- Holds the swivel bearings of a caster in the foot of a leg, and can be taken out with the caster.
- Datum: the leg's foot face, 42 x 44 mm, with a 32 mm bore 49 mm deep going up.
- An M6 screw in the leg's front enters that bore 13 mm above the datum, its tip 15 mm from the axis.
- Bearings: two, each 12 x 28 x 8 mm, on a 12 mm stem with a sleeve between them. The lower one's outer face lies 14 mm below the datum.
- The turning fork starts 18 mm below the datum.
- Load: 207 N at the wheel in a bump, 45 mm off the swivel axis.
- Dusty, low over the ground, with a splash from a leftover puddle at times.
- Two a year.

The offset load tips the stem with 207 × 0.045 = 9.3 Nm, so the bearings should stand well apart. I put one in a 14 mm collar below the foot and the other at the top of a 26 mm spigot inside the leg. Their middles are then 32 mm apart and each takes about 290 N, which is light duty.

The part is turned from stainless 303 and polished, as it hangs low in the splash. The spigot is 31.96 mm for the 32 mm bore, and the 44 mm collar bears on the foot. Both bearings press into 27.99 mm seats against the shoulders of a 25 mm through bore.

The lock screw drops into a groove 30 mm in diameter and 8 wide. A groove needs no turning into line, as a single dimple would. It lies between the bearing seats, where the wall is still 2.5 mm, so the screw doesn't press on a bearing.

CAD program (build123d, mm):

```python
"""Swivel housing. z points up from the collar's lower face, which lies 14 mm below the leg's foot face."""

from math import radians, sin
from build123d import *

LEAD_IN = 0.5
PLAY = 0.04
SWIVEL_BEARING = (12, 17.1, 28, 8)
LEG_Z = 297
LINK_L = 60
LINK_DROP = 10
LEG_H = 123
LEG_CROWN = 14.4
KNEE_Z = LEG_Z - LINK_L * sin(radians(LINK_DROP))
LEG_FOOT_Z = KNEE_Z + LEG_CROWN - LEG_H
FORK_TOP = 160
SWIVEL_SPACER = 4
HOUSING_Z, HOUSING_D, SPIGOT_D, SPIGOT_L, HOUSING_BORE = FORK_TOP + SWIVEL_SPACER, 44, 32, 26, 25
HOUSING_FLANGE = LEG_FOOT_Z - HOUSING_Z
HOUSING_L = HOUSING_FLANGE + SPIGOT_L
SWIVEL_SEAT = SWIVEL_BEARING[2] - 0.01  # M7
LOCK_Z = 13
LOCK_GROOVE = (30, 8)


def frame(origin, z=(0, 0, 1), x=None):
    """A place whose z axis points along z."""
    return Location(Plane(origin, x_dir=x or ((0, 1, 0) if z[0] else (1, 0, 0)), z_dir=z))


def polygon(points, radius=0, plane=Plane.XY):
    with BuildSketch() as sketch:
        with BuildLine():
            Polyline(*points, close=True)
        make_face()
        if radius:
            fillet(sketch.vertices(), radius)
    return plane * sketch.sketch


def section(points):
    """Half the section of a round piece, from (radius, z) points."""
    return polygon(points, plane=Plane.XZ)


def seat(d, depth=None):
    """A bore with a lead-in at each current location."""
    Hole(d / 2, depth)
    Cone(d / 2, d / 2 + LEAD_IN, LEAD_IN, align=(Align.CENTER, Align.CENTER, Align.MAX), mode=Mode.SUBTRACT)


def rod(d, z0, z1, mode=Mode.ADD):
    with Locations((0, 0, (z0 + z1) / 2)):
        Cylinder(d / 2, z1 - z0, mode=mode)


HOUSING_R = 6
GROOVE_Z = (HOUSING_FLANGE + LOCK_Z - LOCK_GROOVE[1] / 2, HOUSING_FLANGE + LOCK_Z + LOCK_GROOVE[1] / 2)

r = (SPIGOT_D - PLAY) / 2
with BuildPart() as part:
    rod(HOUSING_D, 0, HOUSING_FLANGE)
    fillet(part.edges().sort_by(Axis.Z)[0], HOUSING_R)
    revolve(section([(0, HOUSING_FLANGE), (r, HOUSING_FLANGE), (r, GROOVE_Z[0]), (LOCK_GROOVE[0] / 2, GROOVE_Z[0]), (LOCK_GROOVE[0] / 2, GROOVE_Z[1]),
                     (r, GROOVE_Z[1]), (r, HOUSING_L - LEAD_IN), (r - LEAD_IN, HOUSING_L), (0, HOUSING_L)]), Axis.Z)
    Hole(HOUSING_BORE / 2)
    with Locations((0, 0, HOUSING_L), frame((0, 0, 0), (0, 0, -1))):
        seat(SWIVEL_SEAT, SWIVEL_BEARING[3])

result = part.part
```
